An oil tank's door is pulled shut by two cam clamps. This part is fixed to the door and gives each cam something to press on; 240 a year.

Datum: the cam's axis with the clamp shut, x toward the door's middle. The door's front face lies 23 mm behind the axis. Its left edge is at x 12, and its flat face starts at x 17. The cam is 20 mm high and its lobe reaches 15 mm toward the door, touching almost at x 0.

The cam sits in a swinging fork with a 20.2 mm slot, centred on the cam's height. The slot's root is at x −18. The part must enter this slot freely. The worse-loaded clamp presses with 800 N. The door is painted mild steel and often oily.

The cam leaves 23 − 15 = 8 mm in front of the door, so a flat piece of 8 mm plate fills the gap without a bend or machining. I laser cut it from S235, which welds directly to the door.

It is 51 mm long. From x 17 to 44 it lies on the door's flat face; the other end reaches 7 mm past the cam's axis and stops 11 mm short of the fork's root. Its 18 mm height leaves 1.1 mm on each side in the slot, and 4 mm corner radii lead it in.

The overhang is about 17.4 mm. Bending stress is 800 x 17.4 x 6 / (18 x 8²) = 73 N/mm², well below the steel's 235 N/mm² yield.

CAD program (CadQuery, mm):

```python
"""Door strike. The origin is the fork's pivot, 41 mm behind the cam's axis; y runs backward."""

import math
import cadquery as cq

PRESS = 0.02  # the strike is so much thicker than the gap that the shut cam leaves

DOOR_FACE = -31
CLAMPS = [(214, -13, z) for z in (98, 325)]
LINK_L = 41
CAM_D = 24
CAM_THROW = 3
CAM_PAST = 8

face = DOOR_FACE - CLAMPS[0][1]
end = CAM_D / 2 + CAM_THROW * math.cos(math.radians(CAM_PAST)) - LINK_L - PRESS

strike = (
    cq.Workplane("XZ", origin=(0, face, 0))
    .center((-7 + 44) / 2, 0)
    .rect(44 + 7, 2 * 9)
    .extrude(face - end)
    .edges("|Y")
    .fillet(4)
)

result = strike
```
